A drone's camera sits in a ball that tilts through 90° between two of these supports, one on each side. Design the support.

Measure outward from the ball's centre along the tilt axis, and back from that axis. The ball's flat side is at 14.2 mm. Its bearing bore is 6.6 mm across and starts at 11.2 mm. On the left only, a servo's output inside the ball must be held still: a 12-tooth spline, 3.9 mm across, from 9.2 to 11.6 mm, with a hole for a 1.4 mm axial screw. The frame behind is a flat face 10.5 mm back, with two 1.4 mm screws 17.2 mm out, 3.2 mm above and below the axis. From 6.8 mm back, the drone's hood limits the support to 20.4 mm out.

The servo stalls at 0.03 N·m and the ball weighs about 9 g. The spline's screw must stay reachable from outside. On both sides a removable cap closes the support's outer end, centred by a stem 3.4 mm across and 2.6 mm long. We need 200,000 a year.

One shape serves both sides, because it is symmetric above and below the axis. The right-hand one simply leaves its spline socket empty, which saves a mould.

The loads are small: 0.03 N·m at the spline's radius is about 15 N, shared by twelve teeth. ABS is enough, and a plain ABS trunnion bears the ball without a bushing. It is 6.3 mm across at its tip, which leaves up to 0.3 mm of play, and the socket fits the spline within 0.04 mm a side.

A 20 mm disc covers nearly all of the ball's flat side and a smaller hub rises to 21.2 mm. The hub's 6.6 mm radius keeps it ahead of the hood. A stepped well through the hub lets a driver reach the screw, which seats on a 1.2 mm floor. The well's outer 3 mm is 3.6 mm across, to take the cap's stem.

The tail runs back to the frame. Two solid blocks in the hollow body take its screws. It is injection moulded, with one slide for those two holes.

CAD program (CadQuery, mm):

```python
"""Cheek. Carries a trunnion; on the left its socket holds the servo's spline still."""

import math
import cadquery as cq

WALL = 1.2
DRAFT = 1.0  # walls, degrees
PIN_DRAFT = 0.5  # posts, ribs and cored holes, degrees
SMALL_SCREW, LARGE_SCREW = 1.4, 1.7  # thread-forming screws
PILOT = {SMALL_SCREW: 1.1, LARGE_SCREW: 1.35}
CLEAR = {SMALL_SCREW: 1.6, LARGE_SCREW: 1.9}
HEAD_ROOM = {SMALL_SCREW: 3.1, LARGE_SCREW: 3.6}
ARCH_HALF = 20.4
TRUNNION_D, SPLINE_D, SPLINE_TEETH, SPLINE_X = 6.4, 3.9, 12, (9.3, 11.6)
CHEEK_R = 10
CHEEK_X = (14.5, 18.2)
HUBCAP_R = 6.6
HUBCAP_X = 21.2
CHEEK_TAIL, CHEEK_TAIL_HALF, CHEEK_SCREW_X, CHEEK_SCREW_Z = 10.5, 5.5, 17.2, 3.2


def polar(r, angle):
    return r * math.cos(math.radians(angle)), r * math.sin(math.radians(angle))


def prism(x0, x1, y0, y1, z0, z1, draft=DRAFT):
    """The rectangle at z0, drawn out to z1 and narrowing that way by the draft."""
    lean = math.tan(math.radians(draft)) * (z1 - z0)
    return (
        cq.Workplane("XY", origin=((x0 + x1) / 2, (y0 + y1) / 2, z0))
        .rect(x1 - x0, y1 - y0)
        .workplane(offset=z1 - z0)
        .rect(x1 - x0 - 2 * lean, y1 - y0 - 2 * lean)
        .loft(ruled=True)
    )


def peg(d, z0, z1, draft=PIN_DRAFT):
    """A post or core pin, d across at z0 and narrowing toward z1 by the draft."""
    if not draft:
        return cq.Workplane("XY", origin=(0, 0, z0)).circle(d / 2).extrude(z1 - z0)
    lean = math.tan(math.radians(draft)) * (z1 - z0)
    return cq.Workplane(obj=cq.Solid.makeCone(d / 2, d / 2 - lean, z1 - z0, cq.Vector(0, 0, z0)))


def cheek_body(inset=0):
    """A cheek about the z axis with its tail along +x, or with inset its room."""
    disc = peg(2 * (CHEEK_R - inset), CHEEK_X[0] - inset, CHEEK_X[1] - inset, draft=2)
    hub = peg(2 * (HUBCAP_R - inset), CHEEK_X[0], HUBCAP_X - inset, draft=2)
    body = disc.faces(">Z").edges().chamfer(0.5).union(hub.faces(">Z").edges().chamfer(0.4))
    if not inset:
        body = body.union(prism(0, CHEEK_TAIL, -CHEEK_TAIL_HALF, CHEEK_TAIL_HALF, CHEEK_X[0], ARCH_HALF - 0.4))
    return body


def spline(more=0):
    """The servo's output: 3.9 across its teeth."""
    return [polar(SPLINE_D / 2 + more - 0.25 * (k % 2), 180 * k / SPLINE_TEETH) for k in range(2 * SPLINE_TEETH)]


cheek = cheek_body().cut(cheek_body(WALL))
for y in (-CHEEK_SCREW_Z, CHEEK_SCREW_Z):
    cheek = cheek.union(prism(4.2, CHEEK_TAIL - 0.5, y - 1.6, y + 1.6, CHEEK_X[0] + 0.1, HUBCAP_X - WALL, -DRAFT))

pin = peg(TRUNNION_D - 0.1, SPLINE_X[0], HUBCAP_X - 0.5, draft=-PIN_DRAFT)
cheek = cheek.union(pin.faces("<Z").edges().chamfer(0.3))

socket = (
    cq.Workplane("XY", origin=(0, 0, SPLINE_X[0] - 0.1))
    .polyline(spline(0.04))
    .close()
    .extrude(SPLINE_X[1] - SPLINE_X[0] + 0.1)
)
cheek = (
    cheek.cut(socket)
    .cut(peg(CLEAR[SMALL_SCREW], SPLINE_X[0], HUBCAP_X, draft=0))
    .cut(peg(HEAD_ROOM[SMALL_SCREW] + 0.2, SPLINE_X[1] + WALL, HUBCAP_X - 3, draft=-PIN_DRAFT))
    .cut(peg(HEAD_ROOM[SMALL_SCREW] + 0.5, HUBCAP_X - 3, HUBCAP_X + 1, draft=0))
)

cheek_pilots = (
    cq.Workplane("YZ", origin=(CHEEK_TAIL - 5.4, 0, 0))
    .pushPoints([(-CHEEK_SCREW_Z, CHEEK_SCREW_X), (CHEEK_SCREW_Z, CHEEK_SCREW_X)])
    .circle(PILOT[SMALL_SCREW] / 2)
    .extrude(6.4)
)

result = cheek.cut(cheek_pilots)
```
